A candelabrum holds each of its seven candles in a cup like this, which makes 4,200 cups a year. The cup stands on a flat branch tip 15 to 17 mm wide and about 12.5 mm deep, where an M6 stud rises 10 mm on its axis; with that face as datum it may be up to 50 mm high, and the next cup's axis is 55.5 mm away. It takes a 22.2 mm taper candle of up to 80 g and 300 mm, pushed in with 30 N and twisted out cold, must keep melted wax from running through, and should look thick-rimmed and rounded.

A round piece with a true bore and a square seat is lathe work, so the cup is turned from 6061-T6 bar: neck first, then parted off and reversed for the socket.

The socket is 25 mm deep and narrows from 23 to 22.2 mm, about 1 degree a side. The candle drops in easily, wedges just above the floor and should come free with a twist. A 1.2 mm chamfer guides it in.

The thread is tapped 14 mm deep, which after 3 mm of tap lead leaves 11 mm for the 10 mm of stud, so the neck seats before the stud binds. The drill point stops 1.5 mm short of the socket floor, and wax can't get through.

The 16 mm neck covers the depth of the tip and leaves 5 mm of wall round the thread. Above it the belly swells to about 32 mm and the waist keeps about 4 mm of wall. The 35 mm rim leaves 20.5 mm to the next cup.

The part in FreeCAD (millimetres):

```python
"""Cup."""

from math import radians, sin, tan
import FreeCAD as App
import Part
from FreeCAD import Vector

CUP_H, RIM_D, RIM_H = 44, 35, 4.5
NECK_D = 16
CUP_SIDE = [(22.5, 10, 3), (33, 14.5, 8), (30.5, 30, 40)]  # neck, belly and waist: diameter and height of the corner, radius that rounds it
SHOULDER_D = 32.5
SOCKET_D, FLOOR_D, SOCKET_DEPTH = 23, 22.2, 25  # tapers to a 7/8 inch candle, which wedges just over the floor
MOUTH, BREAK = 1.2, 0.3  # chamfers
CUP_THREAD = (6, 1, 5, 14, 16)
DRILL_POINT = 118


def revolved(wire):
    """The solid that a closed wire in the XZ plane sweeps around Z."""
    return Part.Face(wire).revolve(Vector(0, 0, 0), Vector(0, 0, 1), 360)


def blind_hole(d, drill, length, depth):
    """From the origin up: drilled to depth, then tapped or reamed to d over length."""
    point = drill / 2 / tan(radians(DRILL_POINT / 2))
    outline = [(0, 0), (0, depth + point), (drill / 2, depth), (drill / 2, length), (d / 2, length), (d / 2, 0), (0, 0)]
    return revolved(Part.makePolygon([Vector(x, 0, z) for x, z in outline]))


def tapped_hole(d, pitch, drill, length, depth):
    return blind_hole(d, drill, length, depth)


def cup_side():
    """The outside of a cup from its neck to its rim, as (radius, height)."""
    return [
        (NECK_D / 2 - BREAK, 0), (NECK_D / 2, BREAK),
        *[(d / 2, z) for d, z, _ in CUP_SIDE],
        (SHOULDER_D / 2, CUP_H - RIM_H), (RIM_D / 2 - BREAK, CUP_H - RIM_H), (RIM_D / 2, CUP_H - RIM_H + BREAK),
        (RIM_D / 2, CUP_H - BREAK), (RIM_D / 2 - BREAK, CUP_H),
    ]


def rounding(before, corner, after, r):
    """Start, middle and end of the arc of radius r that rounds a corner."""
    u = (before - corner).normalize()
    v = (after - corner).normalize()
    half = u.getAngle(v) / 2
    length = r / tan(half)
    middle = corner + (u + v).normalize() * (r / sin(half) - r)
    return corner + u * length, middle, corner + v * length


side = [Vector(x, 0, z) for x, z in cup_side()]
socket = [
    Vector(SOCKET_D / 2 + MOUTH, 0, CUP_H), Vector(SOCKET_D / 2, 0, CUP_H - MOUTH),
    Vector(FLOOR_D / 2, 0, CUP_H - SOCKET_DEPTH), Vector(0, 0, CUP_H - SOCKET_DEPTH),
]

edges = []
last = side[1]
for i, (_, _, r) in enumerate(CUP_SIDE, 2):
    start, middle, end = rounding(side[i - 1], side[i], side[i + 1], r)
    edges += [Part.makeLine(last, start), Part.Arc(start, middle, end).toShape()]
    last = end
edges += Part.makePolygon([last, *side[2 + len(CUP_SIDE):], *socket, Vector(0, 0, 0), side[0], side[1]]).Edges

cup = revolved(Part.Wire(edges)).cut(tapped_hole(*CUP_THREAD))

result = cup
Part.show(result)
```
